- Four of these hold the top plate of a small quadcopter over its bottom plate, two at the nose and two at the tail.
- The plates' facing surfaces are 26 mm apart.
- An M3 screw enters from each end, on the axis, and reaches 5.5 mm in.
- At the nose, a flat camera plate passes 4.2 mm from the axis.
- At the tail, a soft moulding slides on from above and grips the lower end.
- Load: up to 40 N along the axis, either way, from the battery on the top plate; knocks in rough landings.
- Every gram counts, since it flies.
- Outdoors, damp air.
- Yearly need: 80,000.

A round post turned from 6061-T6 bar suits this number. It is 26 mm long and 6.3 mm across, so 1 mm stays free beside the camera plate.

Both ends are threaded M3 for 7 mm, which leaves 1.5 mm beyond the screw's tip. A 2.5 mm bore runs right through and serves as the tapping hole for both. The full diameter lasts for those same 7 mm, so every thread has 1.6 mm of wall around it.

Between the ends the post tapers to a waist of 4.6 mm. Its ring of metal is π/4 × (4.6² − 2.5²) = 11.7 mm², so 40 N makes only 3.4 MPa there. The waist saves about 0.4 g a post. Edges are broken by 0.3 mm, which also helps the soft moulding to slide on.

The model, in FreeCAD:

```python
"""Long standoff."""

import FreeCAD as App
import Part
from FreeCAD import Vector

ROOM_H = 26
M3 = 3
M3_PITCH = 0.5
STANDOFF_D, STANDOFF_WAIST_D, STANDOFF_TAPER, STANDOFF_EDGE = 6.3, 4.6, 1.5, 0.3
LONG_END = 7
STANDOFF_THREAD = 7


def turned(profile):
    """Half a section, as (radius, z), ready to be revolved about Z."""
    points = [Vector(x, 0, z) for x, z in profile]
    return Part.Face(Part.makePolygon(points + points[:1]))


def standoff_profile(length, end):
    """The outside of a waisted standoff, from its foot up."""
    r, waist = STANDOFF_D / 2, STANDOFF_WAIST_D / 2
    foot = [(r - STANDOFF_EDGE, 0), (r, STANDOFF_EDGE), (r, end), (waist, end + STANDOFF_TAPER)]
    return foot + [(x, length - z) for x, z in reversed(foot)]


def bore_profile(length):
    """The bore, countersunk and opened out at both ends, from its foot up."""
    r, core = M3 / 2, (M3 - M3_PITCH) / 2
    foot = [(r + 0.2, 0), (r, 0.2), (r, STANDOFF_THREAD), (core, STANDOFF_THREAD)]
    return foot + [(x, length - z) for x, z in reversed(foot)]


length = ROOM_H
end = LONG_END

section = turned([*standoff_profile(length, end), *reversed(bore_profile(length))])
post = section.revolve(Vector(0, 0, 0), Vector(0, 0, 1), 360)

result = post
Part.show(result)
```
